A delivery robot's display column stands on a sensor band, slightly inside it. The slot between the two must be closed, so that dust, coins and fingers stay out. Sizes are half widths from the robot's middle.
- The band is a 1.5 mm aluminium strip, 294 mm to its outside, with front corners of 80 mm radius. Its front face is 142 mm ahead of the locker wall's side flanges, which start just above the band.
- The column's cover is 3 mm thick, 288 mm to its outside, with corners of 74 mm radius. It stands 6 mm behind the band's front face, and its foot is 0.3 mm above the band's top edge.
- The locker wall closes the back.
- At each side a cheek on the cover, 294 mm to its outside, shuts off about the last 45 mm of the slot. It stands 0.3 mm above the band and ends 0.5 mm ahead of the wall's side flanges.
- Fans and leads fill the middle of the band and need access from above.
- Someone may press on the closed slot with 50 N.
- The band is white. 200 a year.

A flat U-shaped strip closes the slot along the front and both sides. It is laser-cut from 3 mm 5052 aluminium, the band's own kind of metal, so it can be welded inside the band and coated with it.

Its outer edge follows the inside of the band, at 292.5 mm with a 78.5 mm corner radius. The strip is 14.5 mm wide: it runs under the cover's foot and ends 7 mm behind the cover's inner face, so the slot has a floor under it. The rest stays open for fans and leads.

The ends stop 3 mm short of the wall's side flanges. The cheeks shut off these gaps.

Held only at the weld, a 50 N press on the inner edge gives 50 × 14.5 = 725 N mm. Over 30 mm of strip that is 16 MPa.

CAD program (FreeCAD, mm):

```python
"""Band ledge. Closes the band round the foot of the column's cover.

x = 0 is the robot's middle, and y = -460 the band's front face; the front looks toward -y.
z = 0 is the strip's underside, 3 mm below the band's top edge, so that their tops are level.
"""

import math

import FreeCAD as App
import Part
from FreeCAD import Vector

HALF = 294  # half the width of base and cabinet
FRONT = -460
FRONT_R = 80
PAN_T = 3
BAND_T = 1.5
LEDGE_W = 16
COLUMN_REAR = -318


def plan(half, front, rear, front_r):
    """A rectangle about x = 0, with its front corners rounded."""
    x = half - front_r
    y = front + front_r
    d = front_r * math.sqrt(0.5)
    edges = [
        Part.LineSegment(Vector(-half, rear, 0), Vector(-half, y, 0)),
        Part.Arc(Vector(-half, y, 0), Vector(-x - d, y - d, 0), Vector(-x, front, 0)),
        Part.LineSegment(Vector(-x, front, 0), Vector(x, front, 0)),
        Part.Arc(Vector(x, front, 0), Vector(x + d, y - d, 0), Vector(half, y, 0)),
        Part.LineSegment(Vector(half, y, 0), Vector(half, rear, 0)),
        Part.LineSegment(Vector(half, rear, 0), Vector(-half, rear, 0)),
    ]
    return Part.Face(Part.Wire([e.toShape() for e in edges]))


outer = plan(HALF - BAND_T, FRONT + BAND_T, COLUMN_REAR - 3, FRONT_R - BAND_T)
inner = plan(HALF - LEDGE_W, FRONT + LEDGE_W, 0, FRONT_R - LEDGE_W)
ledge = outer.extrude(Vector(0, 0, PAN_T)).cut(inner.extrude(Vector(0, 0, PAN_T)))

result = ledge
Part.show(result)
```
